- Closes the equipment bay under a model glider's foam body, and lets cooling air out at the rear.
- Datum: on the centreline of the flat foam seat, where the cover's front edge lies; x aft along the seat, which rises 4° toward the rear.
- Seat: 88 mm long, about 55 mm wide at the front, 52 in the middle and 41 at the rear. The cover is glued here.
- Foam steps bound the seat at x -0.5 and 88.2. The front one reaches 5.2 mm below it on the centreline and 4.7 mm at 18 mm to either side, the rear one about 4 mm.
- Bay opening in the seat: 32 mm wide, x 7 to 83.
- Room below: the body's lowest point lies 5.5 mm below the seat's front edge, and the cover should not stand lower.
- A 240 g aircraft slides on it over grass at each landing.
- Sun, damp, 0 to 40 °C.
- Yearly need: 10,000.

Sun and scuffing point to ASA, which keeps its colour and toughness outdoors. The part is a shallow dish with a 1 mm wall, injection-moulded in a two-plate tool that parts on the rim.

It is 5.3 mm deep, so it stops 0.2 mm above the body's lowest point. The sides and rear slope inward toward the bottom, so they leave the mould freely and slide over grass without a sharp edge. The front wall leans only 3° and has a sharp lower edge. This stands lower than the foam step ahead of it, by 0.1 mm on the centreline and 0.6 mm at 18 mm to either side, so as drawn it can catch grass. Before the tool is cut, the edge must be rounded to a 1 mm radius, which still leaves about 1 mm of wall there.

Two ribs, 36 mm long and 0.7 mm thick at the root, rise 2 mm past the rim into the bay. Their outer faces are 31.6 mm apart at the floor and, with the draft, 31.5 mm at the rim, so they centre the cover in the 32 mm opening with about 0.26 mm a side while the glue sets. Their roots have 0.4 mm fillets. Ribs of 1.2 mm would be thicker than the 1 mm floor and leave two sink lines on its underside. At 0.7 mm they keep to the usual 50 to 70% of the floor's thickness, so any sink stays slight. With the draft they narrow to about 0.5 mm at the tip.

The air outlet is a 12 × 16 mm window near the rear, behind the ribs. It is cut through the floor along the mould's pull, so no slide is needed.

CAD program (CadQuery, mm):

```python
"""Belly cover."""

import cadquery as cq

DRAFT = 0.75
ROOT_RADIUS = 0.4  # of the ribs
BELLY_LENGTH = 88
BELLY_HALF, BELLY_WALL = (27.6, 25.8, 20.5), 1  # half widths at the front, middle and rear
BELLY_ROWS = [(0, 0), (-2, 1), (-4, 3.3), (-5.3, 7)]  # depth, inset of the sides
REAR_BAY_HALF = 16


def rounded(corners, radii):
    """A polygon with a radius at each corner."""
    face = cq.Face.makeFromWires(cq.Wire.makePolygon(corners, close=True))
    for corner, radius in zip(corners, radii):
        if radius:
            nearest = min(face.Vertices(), key=lambda v: (v.Center() - cq.Vector(corner)).Length)
            face = face.fillet2D(radius, [nearest])
    return face.outerWire()


def belly_section(z, inset, wall=0):
    """The belly cover's outline at one depth."""
    front, rear = wall + abs(z) * 0.05, BELLY_LENGTH - wall - inset * 0.8
    side = [(x, half - inset - wall, z) for x, half in zip((front, BELLY_LENGTH / 2, rear), BELLY_HALF)]
    return rounded([(x, -y, z) for x, y, z in side] + side[::-1], (2 - wall, 200, 15 - inset - wall, 15 - inset - wall, 200, 2 - wall))


def belly_room(wall=BELLY_WALL):
    """The inside of the belly cover."""
    rows = [(1, -0.4), *((z * (1 - wall / -BELLY_ROWS[-1][0]), inset * 0.93) for z, inset in BELLY_ROWS)]
    return cq.Workplane(obj=cq.Solid.makeLoft([belly_section(z, inset, wall + 0.1) for z, inset in rows]))


floor = BELLY_ROWS[-1][0] + BELLY_WALL
cover = cq.Workplane(obj=cq.Solid.makeLoft([belly_section(*row) for row in BELLY_ROWS])).cut(belly_room())

# ribs that locate it in the opening, thinner than the floor to limit sink
ribs = (
    cq.Workplane("XY", origin=(30, 0, floor))
    .rarray(1, 2 * REAR_BAY_HALF - 1.1, 1, 2)
    .rect(36, 0.7)
    .extrude(2 - floor, taper=DRAFT)
)
cover = (
    cover.union(ribs)
    .edges(cq.selectors.BoxSelector((11, -REAR_BAY_HALF, floor - 0.1), (49, REAR_BAY_HALF, floor + 0.1)))
    .fillet(ROOT_RADIUS)
)

# cooling air leaves here
vent = (
    cq.Workplane("XY", origin=(BELLY_LENGTH - 15, 0, floor + 1))
    .rect(12, 16)
    .extrude(-4)
    .edges("|Z")
    .fillet(3)
)

result = cover.cut(vent)
```
